- Closes the bag chamber of a robot's emptying dock. The owner opens it to change the bag.
- Datum: floor under the dock's centre; x right, y to the rear, z up.
- Chamber: 316 × 156 outside, corner radius 40, rim at z 281. Foam, 1.2 thick and 2.7 wide, lies on the rim. The inner face of its long walls is at y ±74.
- Full bag: up to z 285, within y ±66.
- Hinges: 3 mm pins at y 82.5, z 285.5, between cheeks 16.6 apart at x ±75. A shelf below them is at z 281.
- The lid must stay open by itself, leaning back past upright.
- A grip with two 2.4 mm pegs at x ±40, z 284.3 goes on the front.
- Load: 20 kPa of suction when the port is blocked. It also pulls the chamber's long walls inward.
- 60,000 a year.

Suction rules this part: 20 kPa on about 0.045 m² is 0.9 kN, a person's weight on a thin cover. A thick flat plate would be heavy and slow to cool, so I mould a domed ABS skin, 2.3 mm thick in the middle, on ribs across the short span.

The ribs stand 25 mm apart out to x ±100, and the last two stand at x ±118. Each but the last at either end carries up to 0.5 N/mm over about 150 mm, or 1,400 N mm. With the skin it forms a section 11 mm deep, and its lower edge sees about 25 MPa, inside what ABS bears. Without the two at x ±118, those at x ±100 would also bear half of the 55 mm of bare skin out to the end wall: 0.73 N/mm, 2,050 N mm and about 37 MPa, too near the yield of ABS at some 40 MPa. With them, 37 mm of skin is left bare at each end, and the worst loaded are the last two themselves, at 0.55 N/mm, 1,550 N mm and about 28 MPa. The ribs end 0.3 mm above the bag. Their feet reach 3 mm down inside the rim, with 0.4 mm of play, and prop the long walls when these bow inward.

The edge squeezes the foam from 1.2 to 0.8 mm. The pin holes are slots that let the lid rise 0.4 mm, so it settles flat on the foam. A tail on each knuckle meets the shelf at 100 degrees and holds the lid open. Two more ribs run into each knuckle.

CAD program (build123d, mm):

```python
"""Dock lid."""

from math import acos, atan2, cos, degrees, dist, pi, radians, sin, tan
from build123d import *

DRAFT, DEEP_DRAFT = 1, 0.6
DOCK_W = 316
DOCK_D = 156
DOCK_R = 40
DOCK_WALL = 2.5
CHAMBER_TOP = 281
WRAP_T = 0.5
LID_Z, LID_EDGE, LID_CROWN = 281.8, 288, [(0, 0), (11, 4.2), (24, 7.2), (37, 8.5)]  # inset and rise
TAB_PEGS = (-40, 40)
HINGE_X = 75
HINGE_Y = 82.5
HINGE_Z = 285.5
KNUCKLE_W = 16
LID_SWING = 100
HINGE_TAIL = 7.5
HINGE_LIFT = 0.4
CHAMBER_WALL = 3.4
RIB_PITCH = 25
END_RIB_X = 118  # the long walls are straight as far as this
BAG_Y = 66
BAG_TOP = 285
ASTERN = Plane.XZ  # sketches in x and z; its offsets run to -y, the dock's front


def polar(r, angle, about=(0, 0)):
    return about[0] + r * cos(radians(angle)), about[1] + r * sin(radians(angle))


def bearing_to(a, b):
    return degrees(atan2(b[1] - a[1], b[0] - a[0]))


def lean(height, draft=DRAFT):
    return height * tan(radians(draft))


def discs(d, *centres):
    with BuildSketch() as s:
        with Locations(*(centres or [(0, 0)])):
            Circle(d / 2)
    return s.sketch


def tiles(w, h, *places, r=0):
    """Rectangles centred on the places (x, y) or (x, y, angle)."""
    with BuildSketch() as s:
        with Locations(*(Location(p[:2], p[2] if len(p) > 2 else 0) for p in places or [(0, 0)])):
            RectangleRounded(w, h, r) if r else Rectangle(w, h)
    return s.sketch


def poly(*corners):
    clockwise = sum((b[0] - a[0]) * (b[1] + a[1]) for a, b in zip(corners, corners[1:] + corners[:1])) > 0
    with BuildSketch() as s:
        Polygon(*(corners[::-1] if clockwise else corners), align=None)
    return s.sketch


def link(a, b, d):
    """A slot of width d between two centres."""
    with BuildSketch() as s:
        with Locations(((a[0] + b[0]) / 2, (a[1] + b[1]) / 2)):
            SlotCenterToCenter(dist(a, b), d, rotation=bearing_to(a, b))
    return s.sketch


def drafted(sketch, z0, z1, draft=DRAFT, on=Plane.XY):
    """Solids that have the sketch's outline at z0 and narrow by the draft toward z1."""
    solids, way = [], 1 if z1 > z0 else -1
    for face in sketch.faces():
        solid = Solid.extrude(face.moved(Pos(0, 0, z0)), (0, 0, z1 - z0))
        if draft:
            sides = [f for f in solid.faces() if abs(f.normal_at().Z) < 0.5]
            solid = solid.draft(sides, Plane((0, 0, z0), z_dir=(0, 0, way)), draft)
        solids.append(solid.moved(on.location))
    return solids


def pad(sketch, z0, z1, draft=DRAFT, on=Plane.XY):
    add(drafted(sketch, z0, z1, draft, on))


def pocket(sketch, z0, z1, draft=DRAFT, on=Plane.XY):
    add(drafted(sketch, z0, z1, draft, on), mode=Mode.SUBTRACT)


def holes(d, centres, z0, z1, on=Plane.XY):
    pocket(discs(d, *centres), z0, z1, 0, on)


def dock_outline(inset):
    return tiles(DOCK_W - 2 * inset, DOCK_D - 2 * inset, r=DOCK_R - inset)


skirt = WRAP_T + DOCK_WALL
draw = lean(LID_EDGE - LID_Z)
tail = polar(HINGE_TAIL, LID_SWING - degrees(pi / 2 - acos((HINGE_Z - CHAMBER_TOP) / HINGE_TAIL)), (HINGE_Y, HINGE_Z))  # comes down on the chamber's shelf
with BuildPart() as lid:
    pad(dock_outline(0), LID_Z, LID_EDGE)
    loft([Pos(0, 0, LID_EDGE + rise) * dock_outline(draw + inset) for inset, rise in LID_CROWN])
    pocket(dock_outline(skirt), LID_Z, LID_EDGE - 1.4)
    loft([Pos(0, 0, LID_EDGE - (2.3 if inset else 1.4) + rise) * dock_outline(inset or skirt + lean(LID_EDGE - 1.4 - LID_Z)) for inset, rise in LID_CROWN], mode=Mode.SUBTRACT)
    # Ribs, whose feet prop the chamber's rim against the vacuum
    rim, foot = DOCK_D / 2 - WRAP_T - CHAMBER_WALL - 0.45, CHAMBER_TOP - 3
    half = [(BAG_Y + 2.3, BAG_TOP + 0.3), (BAG_Y + 2.6, foot), (rim - 0.15, foot), (rim, LID_Z), (DOCK_D / 2 - 2, LID_Z), (DOCK_D / 2 - 2, LID_EDGE - 0.4),
            *((DOCK_D / 2 - inset, LID_EDGE + rise - 1.1) for inset, rise in LID_CROWN[1:])]
    web = drafted(poly(*half, *((-y, z) for y, z in half[::-1])), -2, 2, 0, Plane.YZ)[0] & drafted(tiles(1.8, 170), LID_EDGE + 8, foot - 1, DEEP_DRAFT)[0]
    add([Pos(k * RIB_PITCH, 0) * web for k in range(-4, 5)])
    add([Pos(x, 0) * web for x in (END_RIB_X, -END_RIB_X)])  # share the load of the skin at the two ends
    add([Pos(x + side * (KNUCKLE_W / 2 - 1), 0) * web for x in (HINGE_X, -HINGE_X) for side in (1, -1)])  # two more carry each knuckle
    # Knuckles
    knuckle = poly((DOCK_D / 2 - 2, LID_Z + 0.1), (HINGE_Y + 1.6, LID_Z + 0.1), (HINGE_Y + 3.4, HINGE_Z - 1), tail, (tail[0] - 2.5, tail[1] - 0.6), (DOCK_D / 2 - 2, LID_EDGE - 0.5))
    for x in (HINGE_X, -HINGE_X):
        pad(knuckle - link((HINGE_Y, HINGE_Z), (HINGE_Y, HINGE_Z - HINGE_LIFT), 3.2), x - KNUCKLE_W / 2, x + KNUCKLE_W / 2, 0, Plane.YZ)
    holes(2.5, [(x, (LID_Z + LID_EDGE) / 2 - 0.6) for x in TAB_PEGS], DOCK_D / 2 + 1, DOCK_D / 2 - skirt - 0.3, ASTERN)

result = lid.part
```
